- Holds a 6 mm blade shank in an oscillating knife; strokes ±1.5 mm at 2,000 a minute and steers endlessly.
- Datum: lower end at mid-stroke, heights up.
- Bushes: 14.05 mm bore, 22–47.5 (top face 48.5), and 14.03 mm bore, 77–84.8. The chamber between is 23 mm.
- Drive: a ball bearing, 16 mm across, on a cross axis at 62.5, covers 5.7 to 10.7 mm from the tool axis. Its pin ends 3.95 mm from that axis.
- Steering: a slider at 88.5–95.4 holds flats 4.2 and 6 mm from the axis. Above it a 15 mm room ends at 98.5. A 5 mm motor shaft comes down the middle to 83, up to 0.3 mm off centre.
- The blade's lock faces 260 degrees anticlockwise from the 4.2 mm flat.
- 200 N axial, 0.36 N m.
- The shaft goes in from below; 300 a year.

A bearing rolls on this shaft and two bushes rub on it, so it needs a hard skin over a tough core: 16MnCr5, turned, milled, case-hardened and then ground.

The bearing runs in a groove right round, 16.04 mm wide, between 22 mm collars 4 mm thick. So the blade can steer without end while the drive stays put. The core is 7 mm, which clears the pin's end by 0.45 mm. With 200 N alone, acting 8.2 mm off the axis, it sees at most 49 MPa in bending and 5 in tension.

The 13.96 mm journals run in the bushes. The flats are 10 mm long, so their root fillets stay below the slider at the top of the stroke. A 5.6 mm bore, 16 deep, takes the motor shaft with 1 mm left at its end.

The nose is 13.8 mm, with a 6 mm bore 18 deep. An M5 side screw, 7 mm up, locks the blade.

CAD program (build123d, mm):

```python
"""Stroke shaft. Holds the blade; the follower runs between its collars. Origin: the nose."""

import math
from build123d import *

DOWN = (Align.CENTER, Align.CENTER, Align.MAX)
M5 = 5
LEAD_IN, DRILL_POINT = 0.3, 140
RUN = 0.04  # metal running fits
CAM_DROP = 44.5  # the bearing's cross axis under the top of the housing, which is at z = 107
HOME_ANGLE = 240  # from the working zero to where the reference switch trips
HALL_LEAD = 20  # from there to the middle of the switch's magnet, which the slider carries on the side of the 4.2 mm flat
BLADE_TO_MAGNET = HOME_ANGLE + HALL_LEAD
AXLE_D = 5
BLOCK_H = 67
NECK_H = 20
NECK_END = BLOCK_H + NECK_H
RETAINER_H = 5
JOURNAL_D = 14
FOLLOWER = (5, 16, 5, 8.5)  # 625
OLDHAM_FLOAT = 0.3  # how far off centre the motor shaft may stand
NOSE_D, NOSE_L, NOSE_CHAMFER = 13.8, 15, 1.5
TOOL_BORE = 6
BLADE_SCREW_Z = 7
TOOL_DEPTH = 18
NOSE_DROP = NECK_END + RETAINER_H + NOSE_L
COLLAR_D, COLLAR_H, CORE_D, JOURNAL_R, ROOT_R, GROOVE_MOUTH = 22, 4, 7, 0.8, 0.5, 0.5
GROOVE_W = FOLLOWER[1] + RUN
GROOVE_LOW, GROOVE_HIGH = NOSE_DROP - CAM_DROP - GROOVE_W / 2, NOSE_DROP - CAM_DROP + GROOVE_W / 2
SHAFT_L, TANG_L, TANG_MOUTH, AXLE_ROOM = 96.5, 10, 0.5, 16
AXLE_ROOM_D = AXLE_D + 2 * OLDHAM_FLOAT
TANG_FLATS = ((1, 4.2), (-1, 6))  # side and distance from the axis: unequal, so that the shaft enters the slider one way only
TANG_PLAY = 0.03  # with the slider's own play, half a degree of backlash each way


def turned(points, mode=Mode.ADD):
    """Revolves an outline of (radius, z) about Z, in the part that is being built."""
    with BuildSketch(Plane.XZ, mode=Mode.PRIVATE) as outline:
        Polygon(*points, align=None)
    revolve(outline.sketch, Axis.Z, mode=mode)


def bore(plane, spots, d, depth, mouth=0.0):
    """Holes that go into the face whose outward normal is the plane's Z; mouth is a 45 degree chamfer."""
    with Locations(plane), Locations(*spots):
        Cylinder(d / 2, depth, align=DOWN, mode=Mode.SUBTRACT)
        if mouth:
            Cone(d / 2, d / 2 + mouth, mouth, align=DOWN, mode=Mode.SUBTRACT)


def radial(angle, r, z):
    """A plane on a round piece's side, with its Z pointing outward."""
    way = Vector(math.cos(math.radians(angle)), math.sin(math.radians(angle)), 0)
    return Plane(way * r + Vector(0, 0, z), x_dir=(0, 0, 1), z_dir=way)


nose, journal, collar, core = NOSE_D / 2, (JOURNAL_D - RUN) / 2, COLLAR_D / 2, CORE_D / 2
under, over, tool, e = GROOVE_LOW - COLLAR_H, GROOVE_HIGH + COLLAR_H, TOOL_BORE / 2, LEAD_IN
with BuildPart() as shaft:
    turned([(0, 0), (nose - NOSE_CHAMFER, 0), (nose, NOSE_CHAMFER), (nose, NOSE_L), (journal, NOSE_L), (journal, under),
            (collar - e, under), (collar, under + e), (collar, GROOVE_LOW - GROOVE_MOUTH), (collar - GROOVE_MOUTH, GROOVE_LOW), (core, GROOVE_LOW),
            (core, GROOVE_HIGH), (collar - GROOVE_MOUTH, GROOVE_HIGH), (collar, GROOVE_HIGH + GROOVE_MOUTH),
            (collar, over - e), (collar - e, over), (journal, over), (journal, SHAFT_L - 2 * e), (journal - 2 * e, SHAFT_L), (0, SHAFT_L)])
    for z, r, size in ((under, journal, JOURNAL_R), (over, journal, JOURNAL_R), (GROOVE_LOW, core, ROOT_R), (GROOVE_HIGH, core, ROOT_R)):
        fillet([c for c in shaft.edges().filter_by(GeomType.CIRCLE) if (c.arc_center - Vector(0, 0, z)).length + abs(c.radius - r) < 1e-6], size)
    # Two flats with lead-ins run in the slider; the motor's axle dips in between them
    with BuildSketch(Plane.XZ):
        for side, flat in TANG_FLATS:
            x = side * (flat - TANG_PLAY / 2)
            with Locations((x + side * JOURNAL_D / 2, SHAFT_L)):
                RectangleRounded(JOURNAL_D, 2 * TANG_L, ROOT_R)
            with Locations((x, SHAFT_L)):
                RegularPolygon(TANG_MOUTH, 4)
    extrude(amount=JOURNAL_D, both=True, mode=Mode.SUBTRACT)
    bore(Plane.XY.offset(SHAFT_L), [(0, 0)], AXLE_ROOM_D, AXLE_ROOM, LEAD_IN)
    # 6 H7 for the blade's shank, with its side screw
    turned([(0, 0), (tool + e, 0), (tool, e), (tool, TOOL_DEPTH), (0, TOOL_DEPTH + tool / math.tan(math.radians(DRILL_POINT / 2)))], Mode.SUBTRACT)
    bore(radial(BLADE_TO_MAGNET, nose, BLADE_SCREW_Z), [(0, 0)], M5, nose)

result = shaft.part
```
